The loader's arm rises 6 mm to lift a wafer over a chuck. A photo sensor on the frame must tell when it is back down, and your flag, which rides on the arm's housing, interrupts the beam. Volume: 200 pieces a year.

Origin: the rise screw's axis, on the flat top of the housing's lug, with the arm down. y points to the sensor, x to the side.

- Lug: flat to y = 12, with M3 threads at x = -10.5, y = ±6.
- Rise screw: 8 mm in diameter, stands 7 mm out of the lug when the arm is down, and must stay free.
- Sensor: beam at z = 12, in an upright slot 5 mm wide centred on x = 0. The slot opens at y = 15.8, and its floor is at y = 23.8.

The beam must be dark with the arm down and clear once it has risen 1 mm. The flag bears no load but its own weight.

The threads lie beside the rise screw and the sensor's slot lies beyond it, so the flag has to reach round. I cut it from 1 mm 304 sheet and bend it once: a flat foot on the lug and an upright vane in the plane x = 0. The sheet needs no coating, which could build up on the edge that switches.

A bay in the foot keeps 3 mm clear of the screw's flank. Two 3.4 mm holes beside it take the M3 screws.

The vane rises from the foot between y = 9 and 14, still outside the sensor. From there an arm reaches to y = 22.3, which leaves 1.5 mm to the slot's floor and 2 mm on either side.

The arm's lower edge does the switching. It lies at z = 11, 1 mm under the beam, so the beam clears after 1 mm of rise. If the vane went down to the foot at full width, the beam would stay dark through the whole 6 mm.

The model, in OpenSCAD:

```openscad
// Rise flag. z = 0 on the housing's lug; the vane stands in the plane x = 0 and reaches along +y.

$fn = 96;
eps = 0.01;

CLEAR_3 = 3.4;  // clearance hole
SHEET = 1.2;
X_WELL = -78;
OVERRUN = 1;
Z_HOUSING = 96;
RISE_X = -42;
RISE_LUG = 14;
PILLAR_X = X_WELL + SHEET + 4;
PILLAR_T = 8;
Z_RISE_SENSOR = 122;
RISE_FLAG_SCREWS = [for (x = [-6, 6]) [RISE_X + x, -10.5]];
FLAG_T = 1;
FLAG_FOOT = 15;
FLAG_H = 22;
FLAG_BAY = 7;
VANE_GAP = 4.5;

back = -10;
neck = 9;
vane = 14;
reach = RISE_X - (PILLAR_X + PILLAR_T / 2) - VANE_GAP;

module block(x0, x1, y0, y1, z0, z1) {
    translate([x0, y0, z0])
        cube([x1 - x0, y1 - y0, z1 - z0]);
}

function arc(c, r, a0, a1, n = 24) =
    [for (i = [0:n]) let (a = a0 + (a1 - a0) * i / n) c + r * [cos(a), sin(a)]];

// Bent sheet: a foot along -x and a wall up the plane x = 0, from y0 to y1.
// The inner bend radius is the sheet's thickness.
module folded(foot, height, t, y0, y1) {
    bend = [-1.5 * t, 2 * t];
    translate([0, y1, 0])
        rotate([90, 0, 0])
            linear_extrude(y1 - y0)
                polygon(concat(
                    [[-foot, 0]],
                    arc(bend, 2 * t, -90, 0),
                    [[t / 2, height], [-t / 2, height]],
                    arc(bend, t, 0, -90),
                    [[-foot, t]]
                ));
}

difference() {
    folded(FLAG_FOOT, FLAG_H, FLAG_T, back, reach);

    block(-FLAG_BAY, FLAG_T, back - eps, neck, -eps, FLAG_H + eps);
    block(-FLAG_FOOT - eps, FLAG_T, vane, reach + eps,
          -eps, Z_RISE_SENSOR - Z_HOUSING - RISE_LUG - OVERRUN);

    for (p = RISE_FLAG_SCREWS)
        translate([p[1], RISE_X - p[0], -eps])
            cylinder(d = CLEAR_3, h = FLAG_T + 2 * eps);
}
```
